Each battery module has two rows of cells, and this conductor joins them in series at 50 A.

It lies on two terminals whose M6 screw axes are 70 mm apart. Each offers a level, copper-faced washer of 15 mm diameter, both at the same height. The rows are bolted in separately, so the distance can be a few tenths out.

A plastic cover goes over each terminal afterwards. It reaches 11 mm from the screw axis, and its open ends are at least 18.5 mm wide at the conductor. Above the washer it leaves 9.8 mm for conductor and screw head; the head takes 6 mm. Between the covers nothing shields the conductor, and people work here with the lid off while the cells are live. The string can be at 657 V DC to earth.

Sealed housing, -10 to 40 °C outside. We build 30,000 modules a year, with one each.

Both terminals are level and face up, so a flat bar does the job: 88 x 16 x 2 mm, pierced and blanked at one stroke, its edges coined round at the next. It is copper, to suit the washers' copper faces, and tinned so that the contact faces don't oxidise.

The section gives 50 / (16 x 2) = 1.6 A/mm². At 16 mm wide it passes the covers' ends with more than 1 mm on each side. With 2 mm of bar and 6 mm of screw head, 1.8 mm remains under each cover's roof.

The 6.6 mm holes are 70 mm apart. Each gives an M6 screw 0.3 mm of play all round, so the two together take up 0.6 mm of error between the rows. The bar ends 9 mm beyond each hole, inside the covers.

About 70 - 2 x 11 = 48 mm stays outside them. Epoxy powder insulates the middle 52 mm, so it runs 2 mm under each cover and stops 1.5 mm short of the washers. The ends stay bare for contact. A coat of 0.3 mm leaves (18.5 - 16.6) / 2 = 0.95 mm on each side at the covers' ends.

Between the covers only the powder parts a hand from 657 V. Powder draws back from a sharp edge as it melts, which would leave too little there, so the bar's outline has a 0.5 mm radius all round, top and bottom, formed ahead of tinning and coating. The flat that remains is 16 - 2 x 0.5 = 15 mm wide, as wide as the washers.

CAD program (CadQuery, mm):

```python
"""Row link."""

import cadquery as cq

DEPTH = 240
WALL = 1.5
CLEAR = {3: 3.2, 4: 4.5, 5: 5.5, 6: 6.6}
BACK_Y = DEPTH / 2 - WALL
CELL_H = 97
HEAT_PAD = 3
STRAP_OFF = 32
ROW_Y = BACK_Y - HEAT_PAD - CELL_H
BAR_T = 2
LINK_W = 16
EDGE_R = 0.5  # epoxy powder draws back from a sharp edge
TAG_Z = STRAP_OFF - CELL_H / 2
TERMINAL_Y = ROW_Y - TAG_Z

span = 2 * TERMINAL_Y
holes = (6, 6)

part = (
    cq.Workplane("XY")
    .box(span + LINK_W + 2, LINK_W, BAR_T, centered=(True, True, False))
    .edges("|Z")
    .fillet(3)
    .faces("|Z")
    .edges()
    .fillet(EDGE_R)
)
for x, d in zip((-span / 2, span / 2), holes):
    part = (
        part.faces(">Z")
        .workplane(origin=(0, 0, 0))
        .pushPoints([(x, 0)])
        .hole(CLEAR[d])
    )

result = part
```
